Please design the middle layer of a small sealed servo. It joins two plastic covers and must draw 3.7 W out of the motor. Its outside shows, so it should look like metal. We need 50,000 a year.

Datum: x from the case middle, z from the servo's base.

- Covers: both 40.5 x 20.2 mm with 0.9 mm corners; they meet this part at z = 2.2 and 26.0. The lower one has a lip, 37.6 x 17.3 mm with corners cut like the deck's, which stands inside this part up to z = 3.3 (2.9 under the motor, 2.7 under the boot) and backs the ring.
- Motor: 17 mm across, upright at x = 10.15, from z = 2.3 to 22.3; its lowest 0.8 mm is only 14.5 mm across.
- Gear deck: 37.7 x 17.4 mm, its four corners cut off by 5 mm at 45°, dropped in from above to rest at z = 22.3. A sensor under it at x = -10.25 needs 17 mm across the case, down to z = 13.
- Circuit board: x = -16.2 to 1.0, 16.8 wide, its two corners at the -x end cut off by 2.5 mm at 45°, pushed up from below until its top is at z = 4.2.
- Screws: four, 2 mm, running full height at x = ±18.2, y = ±8.05.
- Seals: a 0.8 mm rubber ring in each joint, inside the screws.
- Lead boot: needs an opening 5.4 wide at the -x end, from the lower edge up to z = 6.0.

Heat and a constant section point to extruded 6063-T6, sawn a little long and milled at both ends to 23.8 mm. The motor's seat is part of the section, but an extrusion holds such a bore only to about ±0.2 mm. So it is extruded at 16.4 mm and bored to 17.05 mm when the ends are milled; only 0.05 mm of air on the diameter then lies between can and metal.

The corners stay solid to take 2.3 mm screw holes. Two ribs in the section, 3.6 mm wide, give the deck and the board something to rest on. The end pockets are 37.8 x 17.5 mm, which leaves the deck 0.05 mm a side.

Each joint has a rebate 0.6 mm deep, so the 0.8 mm ring is squeezed by a quarter. The rebate leaves a rim only 0.35 mm thick outside it, which needs care in handling.

For looks, the case is anodised black and then grooved: five bright grooves, 1 mm wide and 0.4 mm deep, round each end. Behind them the motor's seat still has about 1.2 mm of wall.

The part in FreeCAD (millimetres):

```python
"""Middle case."""

import math
import FreeCAD as App
import Part
from FreeCAD import Vector

CASE_L, CASE_W, CORNER_R = 40.5, 20.2, 0.9
WALL = 1.5
BAY_L, BAY_W = CASE_L - 2 * WALL, CASE_W - 2 * WALL
LOWER_SEAM = 2.2
UPPER_SEAM = 26.0
SCREW_INSET = 2.05  # the screws stand outside the joint rings, so their heads need no seal and bear on their whole face
SCREW_X, SCREW_Y = CASE_L / 2 - SCREW_INSET, CASE_W / 2 - SCREW_INSET
JOINT_OUT = 0.15  # the pocket at each end of the middle case is this much wider than the bay, a side
RING_REBATE_W = 1.0
RING_REBATE_H = 0.6
GEAR_MODULE, MOTOR_PINION_TEETH, WHEEL_1_TEETH = 0.3, 9, 53
OUTPUT_X = -CASE_L / 2 + 10
CENTRE_X = OUTPUT_X + 11.1
MOTOR_X = CENTRE_X + GEAR_MODULE * (MOTOR_PINION_TEETH + WHEEL_1_TEETH) / 2
EDGE_R = 0.4
GROOVES, GROOVE_Z, GROOVE_PITCH, GROOVE_W, GROOVE_DEPTH = 5, 7.7, 2.5, 1.0, 0.4
GROOVE_END_X, GROOVE_CUTTER = 10.6, 8
SEAT_D, SEAT_WALL, SEAT_LEAD_IN = 17.05, 1.3, 0.2  # the motor's seat
CORNER_CUT, CORNER_HOLE, POCKET_R = 4.9, 2.3, 2.1  # solid corners, through which the screws pass
LEDGE_X, LEDGE_W, LEDGE_H, LEDGE_R = -14.8, 3.6, 1.5, 0.5  # ribs that carry the deck and the board
DECK_Z = 22.3
BOARD_T = 0.8
BOARD_Z = 3.4
BOARD_TOP = BOARD_Z + BOARD_T
BOOT_Z = 4.4
BOOT_NOTCH = (5.4, 2 * (BOOT_Z - LOWER_SEAM - RING_REBATE_H))
CASE_H = UPPER_SEAM - LOWER_SEAM


def round_upright(solid, r):
    """Round the upright edges of a prism."""
    return solid.makeFillet(r, [e for e in solid.Edges if e.BoundBox.ZLength > 0.1])


def bay_outline(out, z, height):
    """The inside of the case between its solid corners, widened by out."""
    x, y = BAY_L / 2 + out, BAY_W / 2 + out
    c = CORNER_CUT + out * (2 - math.sqrt(2))
    points = [
        (x, y - c), (x - c, y), (c - x, y), (-x, y - c),
        (-x, c - y), (c - x, -y), (x - c, -y), (x, c - y),
    ]
    points = [Vector(px, py, z) for px, py in points]
    bay = Part.Face(Part.makePolygon(points + points[:1])).extrude(Vector(0, 0, height))
    return round_upright(bay, POCKET_R + out)


def case_section(seat_d=SEAT_D):
    """The section: a bay for the board and the motor's seat, between solid corners. As extruded, seat_d is smaller; the seat is then bored to SEAT_D."""
    x, y = BAY_L / 2, BAY_W / 2
    seat_r = SEAT_D / 2 + SEAT_WALL
    ledge_end = LEDGE_X + LEDGE_W / 2
    upper = [
        (MOTOR_X - math.sqrt(seat_r**2 - y**2), y),
        (ledge_end, y),
        (ledge_end, y - LEDGE_H),
        (-x + CORNER_CUT - LEDGE_H, y - LEDGE_H),
        (-x, y - CORNER_CUT),
    ]
    points = [Vector(px, py, LOWER_SEAM) for px, py in upper]
    points += [Vector(px, -py, LOWER_SEAM) for px, py in reversed(upper)]
    seat_side = Part.Arc(points[-1], Vector(MOTOR_X - seat_r, 0, LOWER_SEAM), points[0]).toShape()
    outline = Part.Wire(Part.makePolygon(points).Edges + [seat_side])
    bay = round_upright(Part.Face(outline).extrude(Vector(0, 0, CASE_H)), LEDGE_R)

    section = Part.makeBox(CASE_L, CASE_W, CASE_H, Vector(-CASE_L / 2, -CASE_W / 2, LOWER_SEAM))
    section = round_upright(section, CORNER_R).cut(bay)
    return section.cut(Part.makeCylinder(seat_d / 2, CASE_H + 2, Vector(MOTOR_X, 0, LOWER_SEAM - 1)))


GROOVE_RUN_OUT = math.sqrt(GROOVE_DEPTH * (GROOVE_CUTTER - GROOVE_DEPTH))


def groove_outline(z):
    """One groove round an end of the case; it runs out on the sides with the radius of the cutter."""
    x, y = CASE_L / 2 - GROOVE_DEPTH, CASE_W / 2 - GROOVE_DEPTH
    start = GROOVE_END_X + GROOVE_RUN_OUT
    r = GROOVE_CUTTER / 2
    d = r * math.sqrt(0.5)
    k = CORNER_R * (1 - math.sqrt(0.5))
    edges = []
    for s in (1, -1):
        outside = Vector(start - r, s * (y + r), z)
        floor = Vector(start, s * y, z)
        corner = Vector(x - CORNER_R, s * y, z)
        end = Vector(x, s * (y - CORNER_R), z)
        far = Vector(CASE_L, s * (y + r), z)
        edges += [
            Part.makeLine(far, outside),
            Part.Arc(outside, Vector(start - d, s * (y + r - d), z), floor).toShape(),
            Part.makeLine(floor, corner),
            Part.Arc(corner, Vector(x - k, s * (y - k), z), end).toShape(),
        ]
    edges.append(Part.makeLine(Vector(x, y - CORNER_R, z), Vector(x, CORNER_R - y, z)))
    edges.append(Part.makeLine(Vector(CASE_L, y + r, z), Vector(CASE_L, -y - r, z)))
    return Part.Face(Part.Wire(Part.sortEdges(edges)[0]))


case = case_section()
for low, high in ((LOWER_SEAM, BOARD_TOP), (DECK_Z, UPPER_SEAM)):  # pockets for the board and the deck
    case = case.cut(bay_outline(JOINT_OUT, low, high - low))
for z in (LOWER_SEAM, UPPER_SEAM - RING_REBATE_H):  # each ring passes inside the screws
    case = case.cut(bay_outline(JOINT_OUT + RING_REBATE_W, z, RING_REBATE_H))

case = case.cut(
    Part.makeCone(SEAT_D / 2 + SEAT_LEAD_IN, SEAT_D / 2, SEAT_LEAD_IN, Vector(MOTOR_X, 0, DECK_Z), Vector(0, 0, -1))
)

for x in (-SCREW_X, SCREW_X):
    for y in (-SCREW_Y, SCREW_Y):
        case = case.cut(Part.makeCylinder(CORNER_HOLE / 2, CASE_H + 2, Vector(x, y, LOWER_SEAM - 1)))

case = case.cut(
    Part.makeBox(
        4 * WALL,
        BOOT_NOTCH[0],
        BOOT_Z + BOOT_NOTCH[1] / 2 - LOWER_SEAM,
        Vector(-CASE_L / 2 - 2 * WALL, -BOOT_NOTCH[0] / 2, LOWER_SEAM),
    )
)

# the notch's lead-in, behind the boot's flange
half = BOOT_NOTCH[0] / 2
lead_in = [
    Vector(-CASE_L / 2, -half - EDGE_R, LOWER_SEAM),
    Vector(-CASE_L / 2, half + EDGE_R, LOWER_SEAM),
    Vector(-CASE_L / 2, half, LOWER_SEAM + EDGE_R),
    Vector(-CASE_L / 2, -half, LOWER_SEAM + EDGE_R),
]
case = case.cut(Part.Face(Part.makePolygon(lead_in + lead_in[:1])).extrude(Vector(WALL, 0, 0)))

for k in range(GROOVES):
    groove = groove_outline(GROOVE_Z + k * GROOVE_PITCH).extrude(Vector(0, 0, GROOVE_W))
    case = case.cut(groove)
    case = case.cut(groove.mirror(Vector(0, 0, 0), Vector(1, 0, 0)))

result = case.removeSplitter()
Part.show(result)
```
